Two shear blades need a pivot that the owner can tighten from above with a single spanner. Heights are from the underside of the lower blade. That blade is 2.9 mm thick with a square hole, 8.2 mm across and with 1.5 mm corners. The upper blade fills 2.9 to 5.8 mm and turns in an 8.2 mm round hole. A spring with an 8.4 mm hole turns with it at 10.8 to 12.8 mm, followed by a 1.5 mm washer and an M8 × 1.25 lock nut, 9.2 mm high with its nylon ring.

The spring pulls with about 520 N, and a stem deep in the throat pushes the blades sideways with up to 2.5 kN. The underside slides over leaves and is often wet. Yearly need: 100,000.

One spanner means that the bolt must not turn, so its neck is square: 8.1 mm across and 2.6 mm long, which stays 0.3 mm short of the lower blade's sliding face. The head is a low dome, 17 mm wide and 4 mm high, to slip over leaves.

Above the square the shank is a plain 8 mm up to 12.8 mm, so blade and spring both turn on smooth steel and not on thread. In the upper blade the worst push gives 2500 / (8 × 2.9) = 108 MPa of bearing pressure. The thread runs from there to the end at 27 mm; the nut's top is at 23.5 mm, so the nylon ring is fully engaged.

Cold heading and thread rolling suit 100,000 a year, and every step leaves the die along the axis. The steel is 16MnCr5, case-hardened on the plain shank against wear while the thread stays tough, then zinc plated.

The part in CadQuery (millimetres):

```python
"""Pivot bolt."""

import math

import cadquery as cq

SQUARE_R = 1.5
THREAD_D = 8
BOLT_L = 27
POINT = 0.6
HEAD_D, HEAD_H, HEAD_RIM, SQUARE_AF, SQUARE_L = 17, 4, 1.5, 8.1, 2.6

# Domed head: sphere radius from the rim diameter and the height of the dome
dome_h = HEAD_H - HEAD_RIM
dome_r = ((HEAD_D / 2) ** 2 + dome_h**2) / (2 * dome_h)
half_angle = math.asin(HEAD_D / 2 / dome_r) / 2
dome_mid = (dome_r * math.sin(half_angle), -HEAD_H + dome_r * (1 - math.cos(half_angle)))

bolt = (
    cq.Workplane("XZ")
    .moveTo(0, -HEAD_H)
    .threePointArc(dome_mid, (HEAD_D / 2, -HEAD_RIM))
    .lineTo(HEAD_D / 2, 0)
    .lineTo(THREAD_D / 2, 0)
    .lineTo(THREAD_D / 2, BOLT_L - POINT)
    .lineTo(THREAD_D / 2 - POINT, BOLT_L)
    .lineTo(0, BOLT_L)
    .close()
    .revolve(360, (0, 0), (0, 1))
)

square = (
    cq.Workplane("XY")
    .rect(SQUARE_AF, SQUARE_AF)
    .extrude(SQUARE_L)
    .edges("|Z")
    .fillet(SQUARE_R)
)

result = bolt.union(square)
```
